A picking head of up to 3.5 kg, spear included, moves up and down at 0.8 m/s past a 5 mm carriage plate, and this piece carries the two rubber buffers that end its travel, one pointing up and one down. Taking the origin on the plate's face, midway between two 5.5 mm holes that lie 6 mm above and below it, both buffers share a vertical axis 26.5 mm off the plate; each is 20 mm across and 30 mm long with an M6 stud of 10 mm, and their tips must stand 42.5 mm above and below the origin. A hard stop pushes with about 400 N, and the moving upright passes 16 mm to one side of the buffers' axis, with a clip on it that comes within 12 mm of that axis; five pieces a year are needed, for outdoor use.

The tips stand 85 mm apart and the buffers use 60 of that, so the block is 25 mm high. One M6 hole right through it takes both studs, which leave 5 mm between them.

It is a plain 40 x 20 x 25 mm block, sawn from 6061, drilled, tapped and anodised black. The 20 mm width matches the buffers and stays 6 mm clear of the upright and 2 mm clear of its clip, so the block can't grow on that side. The 40 mm depth puts the buffer hole 26.5 mm from the plate with 13.5 mm of metal beyond its axis.

Two M5 threads, 14 mm deep, take screws from the plate's far side. They end well short of the M6 hole. A stop of 400 N at 26.5 mm gives 10.6 N m, or about 0.9 kN on screws 12 mm apart.

The part in FreeCAD (millimetres):

```python
"""Lift stop block. On the carriage plate, it holds the lift's two buffers back to back.
The plate's face is at x = -10 and z points up; the brief's origin lies at (-10, 10, 12.5)"""

import FreeCAD as App
import Part
from FreeCAD import Vector

VEE, VEE_CORE, VEE_THREAD = 20, 4.2, 14  # the upright's depth, then the M5 threads' drill and depth
PLATE, CARRIAGE_GAP = 5, 4
STOP_BLOCK, STOP_SCREWS, BUFFER_OFF = (40, 20, 25), 6, VEE / 2 + CARRIAGE_GAP + PLATE / 2


def grid(xs, ys):
    return [(x, y) for x in xs for y in ys]


def both(half, middle=0):
    return (middle - half, middle + half)


def pins(d, centres, start, end):
    """Round pins square to the YZ plane: added they are bosses, taken away they are holes."""
    return Part.makeCompound([Part.makeCylinder(d / 2, end - start, Vector(start, y, z), Vector(1, 0, 0)) for y, z in centres])


def buffer_block(holes):
    width, height, length = STOP_BLOCK
    stop = Part.makeBox(width, height, length, Vector(-VEE / 2, 0, 0))
    stop = stop.cut(Part.makeCylinder(6 / 2, length + 2, Vector(BUFFER_OFF, height / 2, -1)))
    for hole in holes:
        stop = stop.cut(hole)
    return stop


centres = grid([STOP_BLOCK[1] / 2], both(STOP_SCREWS, STOP_BLOCK[2] / 2))

result = buffer_block([pins(d, centres, -VEE / 2, depth - VEE / 2) for d, depth in ((5, VEE_THREAD), (VEE_CORE, VEE_THREAD + 2))])
Part.show(result)
```
